Cables rise through the middle of a robot's turning axis, past an oil-filled gear unit. A fixed tube must keep oil and cables apart. Heights count up from the machined underside of the base's ceiling.

- Base: 66 mm bore, with an 8 mm land at its lower end and an O-ring recess at its mouth. Three M6 threads on an 88 mm circle; machined seat 106 mm wide.
- Turning gear unit: 72 mm hole, from 28 to 150.
- Turning frame: a lip seal for a 65 mm shaft, from 162 to 172, then a 70 mm hole that ends at 192.
- Each mouth takes a bought cable bush, 57 mm outside and 18 mm long, with a 72 mm collar.
- The frame turns at up to 175°/s, half a turn each way.
- 1,500 a year.

Everything about this tube is round, so it is turned, in S235, then drilled, zinc plated and ground where the seal runs.

The bushes set the bore at 57 mm and the lip seal sets the outside at 65 mm, which leaves a 4 mm wall. That also gives 3.5 mm of air all round inside the gear unit. The lower end measures 65.9 mm outside, to sit closely in the base's bore.

A flange, 102 mm wide and 6 mm thick, lies under the ceiling. It closes the O-ring's recess and takes three screws from below.

The tube ends 194 mm above the ceiling, 2 mm past the frame's hole. The bush's collar is wider than that hole, so it has to lie above it.

At 175°/s the seal rubs at only 0.1 m/s. I leave its track unhardened; its wear is still to be tested. Zinc is too soft to run under the lip, though, and turning leaves a fine spiral that can carry oil. So from 160 to 175 the tube is turned 0.2 mm over size and, after plating, plunge-ground to 65 mm h11 and Ra 0.2 to 0.8 µm. That takes off both zinc and spiral. It leaves bare steel, which is greased before the tube goes in.

The tube goes in from below, against the seal's lip. A plain 0.5 mm chamfer would leave 64 mm at the tip, wider than the relaxed lip, which can fold over and then leak. So the upper end has a cone, from 65 down to 61 mm over its last 5 mm. Inside the cone, a flat ring 1.5 mm wide still carries the bush's collar.

The model, in CadQuery:

```python
"""Cable sleeve. z counts up from the flange's underside, 6 mm below the underside of the base's ceiling."""

import cadquery as cq

CLEAR = {6: 6.6}
LEAD_IN = 0.5

SEAL_RAMP = (2, 5)  # the cone that opens the seal's lip: deep, long
# The seal's track, from z = 166 to 181, is plunge-ground after plating
SLEEVE = [(102, 6), (65.9, 34), (65, 200)]
BORE = 57

(flange_d, flange_top), (seat_d, seat_top), (track_d, top) = SLEEVE
deep, long = SEAL_RAMP

outside = [
    (flange_d / 2 - LEAD_IN, 0),
    (flange_d / 2, LEAD_IN),
    (flange_d / 2, flange_top - LEAD_IN),
    (flange_d / 2 - LEAD_IN, flange_top),
    (seat_d / 2, flange_top),
    (seat_d / 2, seat_top),
    (track_d / 2, seat_top),
    (track_d / 2, top - long),
    (track_d / 2 - deep, top),
]
inside = [
    (BORE / 2 + LEAD_IN, 0),
    (BORE / 2, LEAD_IN),
    (BORE / 2, top - LEAD_IN),
    (BORE / 2 + LEAD_IN, top),
]

sleeve_holes = (
    cq.Workplane("XY")
    .polarArray(44, 60, 360, 3)
    .circle(CLEAR[6] / 2)
    .extrude(flange_top)
)

sleeve = (
    cq.Workplane("XZ")
    .polyline(outside + inside[::-1])
    .close()
    .revolve(360, (0, 0, 0), (0, 1, 0))
    .cut(sleeve_holes)
)

result = sleeve
```
